On an inspection robot a short upright joins the upper frame to the plate on which the camera head stands, and sixty are needed a year. Measured down from the head's seat, the plate is 10 mm thick and 128 mm across, with four M6 bolts at 18 mm by 54 mm from its centre that may come through by 1 mm; two aluminium cross members, 25 mm square, pass ahead of and behind the upright with their undersides at 113.2 mm, and a 2 mm closing sheet lies on them. A socket with a 27 mm hexagon hangs from the middle of the plate and needs a spanner, and five leads of 4 to 5 mm run down from it and turn aside under the cross members, the nearest 1.5 mm below them; the head weighs up to 200 N, centred about 208 mm above its seat, on a 15 degree ramp with stops at 0.2 g.

Ramp and stop together push the head sideways with 200 × (0.26 + 0.2) = 92 N. Down to the cross members' tops that acts over 296 mm, which makes 27 N m.

I use 60 mm square tube with a 3 mm wall. Its section modulus is 12,400 mm³, so the stress is about 2 MPa, far below what even the softened weld zone bears. Strength doesn't set the size; the socket does. The 54 mm inside leaves about 11 mm all round the hexagon's corners for a box spanner, and the leads drop straight through. The plate's bolts come down 21 mm outside the tube.

Square tube also gives the cross members flat faces to weld to, which round tube would not. The piece is sawn from 6063-T6 to 103.2 mm, from the plate's underside to the cross members' undersides. The leads turn aside only 1.5 mm below its lower end, where shaking could chafe them through on the saw's sharp edges. Those edges, inside and out, are therefore broken by 0.5 mm before the tube is welded; it needs no other machining.

CAD program (build123d, mm):

```python
"""Pedestal tube. z = 0 is its lower end, 113.2 below the head's seat; z points up."""

from functools import cache
from build123d import *

PANEL_T = 2
TUBE = 25
PEDESTAL_W, PEDESTAL_WALL, PEDESTAL_FLANGE = 60, 3, 10
PEDESTAL_EDGE = 0.5  # broken off the lower end's edges, inside and out: the head's leads turn aside just below
FOAM_SET = 2.7
SHELL_WALL = 3.5
DECK_Z = 592
PLINTH_Z = 672
RAIL_Z = DECK_Z - SHELL_WALL
BRIDGE_Z = RAIL_Z - FOAM_SET
CROSS_Z = BRIDGE_Z - PANEL_T - TUBE
CUT = Mode.SUBTRACT


def tube(width, wall, length):
    with BuildSketch() as section:
        RectangleRounded(width, width, 1)
        RectangleRounded(width - 2 * wall, width - 2 * wall, 0.3, mode=CUT)
    extrude(section.sketch, length)


PEDESTAL_L = PLINTH_Z - PEDESTAL_FLANGE - CROSS_Z


@cache
def make_pedestal_tube():
    with BuildPart() as part:
        tube(PEDESTAL_W, PEDESTAL_WALL, PEDESTAL_L)
        chamfer(part.edges().group_by(Axis.Z)[0], PEDESTAL_EDGE)
    return part.part


result = make_pedestal_tube()
```
